- One of four rods that hold an air cylinder's two end caps against its barrel.
- Datum: the nut seat in one cap; the other cap's seat is 127.8 mm away.
- At each end, an M6 sleeve nut. The rod may enter it by 7 mm; the thread beyond belongs to a bracket's screw.
- It passes through holes that narrow to 6.3 mm.
- Tightened to 5 kN. A bracket's screw can raise that to 8.3 kN, and air at proof pressure adds at most 0.74 kN.
- Indoors, bare to the air.
- 80,000 a year.

At 80,000 a year, wire with rolled threads wastes hardly any metal. The rod is 127.8 + 2 × 7 = 141.8 mm long.

The wire is 5.3 mm, just under the M6 thread's pitch diameter, so rolling raises the crests to 6 mm. No shank has to be turned down.

Strength decides the grade. With air at proof pressure, the pull reaches 9.07 kN on the thread's 20.1 mm², or 451 MPa. Normalised C45, at about 340 MPa, would stretch and lose its clamp. The wire is therefore cold-drawn C45+C, not annealed, with a certified proof stress of 565 MPa.

Each thread is 8 mm long: 7 mm in the nut and 1 mm to spare. A nut can't run far along the rod and leave the other end short of thread. The 0.5 mm end chamfers start the nuts, and zinc plating protects the steel.

The part in CadQuery (millimetres):

```python
"""Tie rod. z = 0 is its end, 7 mm outside the nut seat that is the datum; the other seat is at z = 134.8."""

import cadquery as cq

STROKE, STROKE_SPARE = 75, 0.5  # sold as 75 +1/0
CAP_T = 27.5
SPIGOT_L = 5
PAD_H = 0.5
PISTON_L = 26.5
TIE_M = 6
TIE_WIRE = 5.3
TIE_THREAD_L = 8
TIE_CHAMFER = 0.5
SLEEVE_L = 20
SLEEVE_KEY_DEPTH = 3.5
SLEEVE_SUNK = 0.1  # under the mounting face: a bracket's screw draws the nut up to the bracket
MOUNT_DEPTH = 9.5  # thread left free in each sleeve nut for a bracket's screw
STOP_Z = SPIGOT_L + PAD_H
TRAVEL = STROKE + STROKE_SPARE
BARREL_L = TRAVEL + PISTON_L + 2 * STOP_Z
NUT_POCKET_DEPTH = SLEEVE_L + SLEEVE_SUNK
NUT_SEAT_Z = NUT_POCKET_DEPTH - CAP_T
TIE_L = BARREL_L - 2 * (NUT_SEAT_Z - SLEEVE_L + SLEEVE_KEY_DEPTH + MOUNT_DEPTH)


rod = (
    cq.Workplane("XY")
    .circle(TIE_M / 2)
    .extrude(TIE_THREAD_L)
    .faces(">Z")
    .workplane()
    .circle(TIE_WIRE / 2)
    .extrude(TIE_L - 2 * TIE_THREAD_L)
    .faces(">Z")
    .workplane()
    .circle(TIE_M / 2)
    .extrude(TIE_THREAD_L)
    .faces("<Z or >Z")
    .edges()
    .chamfer(TIE_CHAMFER)
)

result = rod
```
